A stacker truck's side castor hangs from a sprung, upright post. This part connects the two.
- Below: the castor's top plate, 100 x 85 and 5 thick, with four M8 x 20 screws from below at 80 x 60 centres. Up to four 1 mm shims lie between and are taken out as the drive tyre wears.
- Above: a steel post of 50 diameter, on the same centre, ending in a spigot of 30 diameter and 6 long. The joint is permanent.
- A fixed sleeve round the post ends 41 above the face that meets the shims, and the part rises 3 toward it.
- Load: up to 4.4 kN upward, acting 32 off centre as the castor trails, in any direction.
- Quantity: 600 a year, for dry indoor use.

A flat plate does the job: S235, laser-cut to the castor's own 100 × 85 outline and tapped. This grade welds readily to the steel post.

The plate is 10 thick for two reasons. It gives the M8 screws 10 mm of thread, so they go in from below without nuts that would have to be held beside the post. It also leaves a 4 mm recess under the 6 mm spigot, so nothing stands proud of the face on which the shims lie.

The centre hole is 30.4, an easy fit that centres the post for welding.

The upward load passes straight from castor to post. The trail adds 4.4 kN × 32 mm = 141 N m. Over screws 60 apart that is 1.2 kN each, 25 mm outside the post. On a strip about 40 wide it gives some 45 MPa.

With all the shims out, the screws stand 5 mm above the plate, well short of the sleeve.

CAD program (CadQuery, mm):

```python
"""Castor foot."""

import cadquery as cq

CASTOR_PLATE = (100, 85)
CASTOR_HOLES = (80, 60)
CASTOR_FOOT_T = 10
PLUNGER_SPIGOT = 30

result = (
    cq.Workplane("XY")
    .box(*CASTOR_PLATE, CASTOR_FOOT_T, centered=(True, True, False))
    .edges("|Z")
    .fillet(8)
    .cut(cq.Workplane("XY").circle(PLUNGER_SPIGOT / 2 + 0.2).extrude(CASTOR_FOOT_T))
    .cut(
        cq.Workplane("XY")
        .rarray(*CASTOR_HOLES, 2, 2)
        .circle(8 / 2)
        .extrude(CASTOR_FOOT_T)
    )
)
```
